A quick coupling joins a pull handle to its cord. Four balls in the coupling's body lock the handle's stud, and this part, sliding on the body, holds them in or lets them out. Heights are from the body's lower end.

- Body: 12 mm across above height 7, where a step faces up; 13.4 mm below it; a 15.4 mm collar from 0 to 1.5.
- Balls: 3.5 mm, at height 13.3. Locked, they reach radius 6.05. They must move out 0.9 mm to free the stud.
- A spring 15.4 mm across stands on the collar and pushes this part up, to the locked position.
- Upper stop: a ring of 1 mm wire, centreline radius 6, at height 16.5. Lower stop: the body's step.
- The handle's 17 mm ball is centred 9 mm below the datum, with a rod across it whose top is at -5.5. A cord link moves above height 20.
- At 300 N in the hand, each ball presses outward with about 56 N.
- Worked by two fingers, often sweaty. A handle that snaps back upward must not open it.
- 2,000 a year.

Opening downward is the safe way: when a handle flies up and stops, the sleeve's own inertia carries it toward locked.

Inside, a land of radius 6.1 from height 11.5 to 15.9 backs the balls. Above it a 45° cone opens to radius 7.3. Pulled down 4.5 mm, until the land meets the body's step, the sleeve gives the balls about 1.2 mm of room, more than the 0.9 they need. On the way back the cone pushes them in, and then seats on the wire ring.

The lower bore, radius 7.9, houses the spring and clears the collar and the handle's ball. Outside, the sleeve is 19 mm across and 19 mm long, so it stays under the link and, when pulled down, 1 mm above the handle's rod.

A 3.5 mm ball pressed on a flat with 56 N makes about 3,500 MPa, which would dent soft steel. The sleeve is therefore turned from 16MnCr5 and case hardened, then tumbled and nickel plated against sweat.

The part in OpenSCAD (millimetres):

```openscad
// Coupling sleeve. The cone above its land pushes the balls in, and seats on the snap ring. It opens downward, so a handle that flies home throws it shut.

$fn = 96;

snap_z = 16.5;
land_foot = 11.5;
sleeve_d = 19;
sleeve_l = 19;

land_top = snap_z + 0.1 - sqrt(0.5);

r = sleeve_d / 2;

// A half section through [radius, z] points, revolved about z.
rotate_extrude()
    polygon([
        [7.9, 0],
        [r - 0.6, 0],
        [r, 0.6],
        [r, sleeve_l - 0.6],
        [r - 0.6, sleeve_l],
        [7.3, sleeve_l],
        [7.3, land_top + 1.2],
        [6.1, land_top],
        [6.1, land_foot],
        [7.9, land_foot],
    ]);
```
